This is the outer surface under the inner left wing panel of a sailplane drone that flies at up to 120 km/h in sun and showers. Take the flap's hinge line at the panel's root as datum, x forward and y outward. The skin spans y 2 to 950 and runs from x 0.5 to the leading edge, at x 195 at the root and 178 at the end. Its underside is flat as far as x 124 at the root and 116 at the end, then curves up 4.8 mm to the leading edge. A stiff lining bonded inside takes the wing's twist; skin, glue and lining together may be 1.0 mm thick, of which the lining needs 0.35. A servo cover, 53.5 × 59.5 mm, lies flush at x 61, y 399. Screwdrivers must reach locks at x 80, y 160 (11 mm clear) and x 138, y 944 (7.5 mm clear). Forty a year.

The lining does the structural work, so the skin has to give a true, smooth outside for little weight. I form it from ASA sheet, which stands sunlight. At forty a year a simple mould is all that pays.

The mould is hollow, so the sheet's outer face lies against it and takes the wing's shape however the sheet thins. The shallow curve at the nose comes out freely, because the wall leans slightly at its rim.

The finished thickness is 0.5. With 0.35 of lining that leaves 0.15 for glue inside the 1.0 allowed. Over 0.18 m² the skin weighs about 95 g, and each further 0.1 would add 19 g.

After forming, the openings are routed: 54 × 60 with corners of radius 3 for the cover, which leaves 0.25 all round, and holes of 11 and 7.5 for the locks. The outer hole keeps about 2 of skin to the panel's end.

The part in build123d (millimetres):

```python
"""Left inner lower skin."""

import math
from bisect import bisect
from functools import cache
from build123d import *

SEAM = 0.09  # half the glue line between two trimmed edges
DRAFT = 0.04  # lean of a shell's wall at its rim
HINGE = 710
ROOT_Y = 100
PLANFORM = [(100, 515, 793), (500, 521, 793), (800, 526.5, 791), (1053, 532, 786.5), (1405, 542, 777), (1806, 559, 758.5), (2008, 571.5, 746.5),
            (2158, 585.5, 735.5), (2260, 598.5, 726), (2363, 619, 712), (2415, 638, 703), (2445, 657, 696), (2457, 674, 691)]
NOSE_Z = 4.8
EDGE = 1.0
SKIN_SHEET = 0.5
FACE = (0, SKIN_SHEET)
INNER = dict(start=ROOT_Y, length=953, thick=(30, 26), front=(124, 116), rear=(94, 100), cap=1.2, web=3, flange=3, ribs=(300, 520, 720))
OUTER = dict(start=1053, length=1105, thick=(26, 15), front=(116, 96), rear=(100, 90), cap=0.8, web=2, flange=0, ribs=(200, 420, 600, 820, 970))
PANELS = {"inner": INNER, "outer": OUTER}
FLANGE = 2
HINGE_GAP = 0.5
JOINER_X = 80
LOCK_Y = (160, 212)
LOCK_HOLE = 11
LATCH_X = 138
LATCH_Y = 9
LATCH_HOLE = 7.5
SERVO_THICK = 10
COVER_R = 3
WING_BAY = dict(x=61, size=(54, 60), screws=(22, 26), axis=(-1, 9), arm=8, rod=32, thick=SERVO_THICK, torque=(0.35, 0.95), speed=500)
SURFACES = {"flap": dict(panel="inner", ends=(1.5, 951), bay=399, horn=(12, 35), arm=20, travel=(-60, 5), gearing=(0.94, 1.7)),
            "inner aileron": dict(panel="outer", ends=(1, 556), bay=283, horn=(10, 20), arm=0, travel=(-15, 25), gearing=(0.88, 1.25)),
            "outer aileron": dict(panel="outer", ends=(558, 1103.5), bay=711, horn=(6.8, 23), arm=180, travel=(-15, 25), gearing=(0.64, 0.87))}
CUT = Mode.SUBTRACT


def faired(rows, at):
    """A table's values at a place, on fair curves through its rows."""
    def slope(k, i):
        a, b, c = rows[(m := min(max(k, 1), len(rows) - 2)) - 1:m + 2]
        p, q = (b[i] - a[i]) / (b[0] - a[0]), (c[i] - b[i]) / (c[0] - b[0])
        return p + (q - p) * (2 * rows[k][0] - a[0] - b[0]) / (c[0] - a[0])

    k = min(max(bisect([r[0] for r in rows], at) - 1, 0), len(rows) - 2)
    h = rows[k + 1][0] - rows[k][0]
    t = (at - rows[k][0]) / h
    return [(1 - t) ** 2 * ((1 + 2 * t) * rows[k][i] + t * h * slope(k, i)) + t * t * ((3 - 2 * t) * rows[k + 1][i] + (t - 1) * h * slope(k + 1, i))
            for i in range(1, len(rows[0]))]


def steps(a, b, most):
    count = math.ceil(abs(b - a) / most)
    return [a + (b - a) * k / count for k in range(count + 1)]


def quarter(run, inset):
    """The parallel inside a cubic that rises from a rim (u, 0) to a crown (0, v)."""
    p = [Vector(q) for q in run]
    a, b = p[0] - Vector(inset, 0), p[3] - Vector(0, inset)
    way = p[3] + p[2] - p[1] - p[0]
    inward = Vector(-way.Y, way.X).normalized()
    f = 1 + inset * (1 + (inward.X + inward.Y) / 2) / (3 / 8 * (p[1] - p[0] + p[2] - p[3]).dot(inward))
    return [(q.X, q.Y) for q in (a, a + (p[1] - p[0]) * f, b + (p[2] - p[3]) * f, b)]


def back(runs):
    return [run[::-1] for run in runs[::-1]]


def outline(runs):
    """A closed wire of lines and Bezier curves; straight lines close the gaps between them."""
    edges = []
    for run, after in zip(runs, runs[1:] + runs[:1]):
        if len(run) > 1:
            edges.append(Edge.make_bezier(*run) if len(run) > 2 else Edge.make_line(*run))
        if math.dist(run[-1], after[0]) > 1e-6:
            edges.append(Edge.make_line(run[-1], after[0]))
    return Wire(edges)


def shell(section, places, side, wall):
    """One half of a skin: section(place, side, inset) lofted with its wall."""
    return Solid.make_loft([outline(section(p, side, 0) + back(section(p, side, wall))) for p in places])


def aerofoil(y, side, inset, nose, tail, front, rear, thick, height, end, rise=0):
    """One side of a flat-bottomed glider section, from the leading edge back to x = end."""
    reach, high = nose - front, (thick - height if side > 0 else height) - SEAM
    full, blunt = (0.48, 0.58) if side > 0 else (0.8, 0.76)
    curve = quarter([(reach, 0), (reach - DRAFT * full * high, full * high), (blunt * reach, high), (0, high)], inset)
    runs = [[(front + u, y, rise + height + side * (SEAM + v)) for u, v in curve]]
    if side < 0:
        return runs + [[(front, y, rise + inset), (end, y, rise + inset)]]
    top, third, u = rise + thick - inset, (rear - end) / 3, (rear - end) / (rear - tail)
    fall = thick - min(EDGE, thick / 3)
    z, slope = top - fall * u * u * (4 - u) / 3, fall * u * (8 - 3 * u) / 3 / (rear - tail)
    return runs + [[(front, y, top), (rear, y, top)], [(rear, y, top), (rear - third, y, top), (end + third, y, z + slope * third), (end, y, z)]]


def along(panel, size, y):
    root, end = PANELS[panel][size]
    return root + (end - root) * y / PANELS[panel]["length"]


def edges_at(panel, y):
    return [HINGE - s for s in faired(PLANFORM, PANELS[panel]["start"] + y)]


def wing_section(panel, end=HINGE_GAP):
    return lambda y, side, inset: aerofoil(y, side, inset, *edges_at(panel, y), *(along(panel, n, y) for n in ("front", "rear", "thick")), NOSE_Z, end)


def span_of(panel):
    """Where the skins and spars of a panel begin and end."""
    return FLANGE + SEAM, PANELS[panel]["length"] - PANELS[panel]["flange"] - SEAM


def skin_rows(panel):
    return steps(*span_of(panel), 160)


def bays_of(panel):
    return [s["bay"] for s in SURFACES.values() if s["panel"] == panel]


def skin_holes(panel, hand):
    """x, y and diameter of the holes for the lock screws."""
    if panel == "outer":
        return [(LATCH_X, LATCH_Y, LATCH_HOLE)]
    return [(JOINER_X, y, LOCK_HOLE) for y in LOCK_Y[:2 if hand < 0 else 1]] + [(LATCH_X, INNER["length"] - LATCH_Y, LATCH_HOLE)]


def layer_section(panel, layer):
    return lambda y, side, inset: wing_section(panel)(y, side, layer[0] + inset)


def skin_layer(panel, side, layer):
    """The ASA face of a skin, or its lining. Both run from the leading edge over the rear spar to the hinge."""
    return shell(layer_section(panel, layer), skin_rows(panel), side, layer[1] - layer[0])


@cache
def lower_skin(panel, hand, layer=FACE):
    with BuildPart() as part:
        add(skin_layer(panel, -1, layer))
        with BuildSketch(Plane.XY.offset(-1)):
            with Locations(*[(WING_BAY["x"], y) for y in bays_of(panel)]):
                RectangleRounded(*WING_BAY["size"], COVER_R)
            for x, y, d in skin_holes(panel, hand):
                with Locations((x, y)):
                    Circle(d / 2)
        extrude(amount=4, mode=CUT)
    return part.part


result = lower_skin('inner', 1)
```
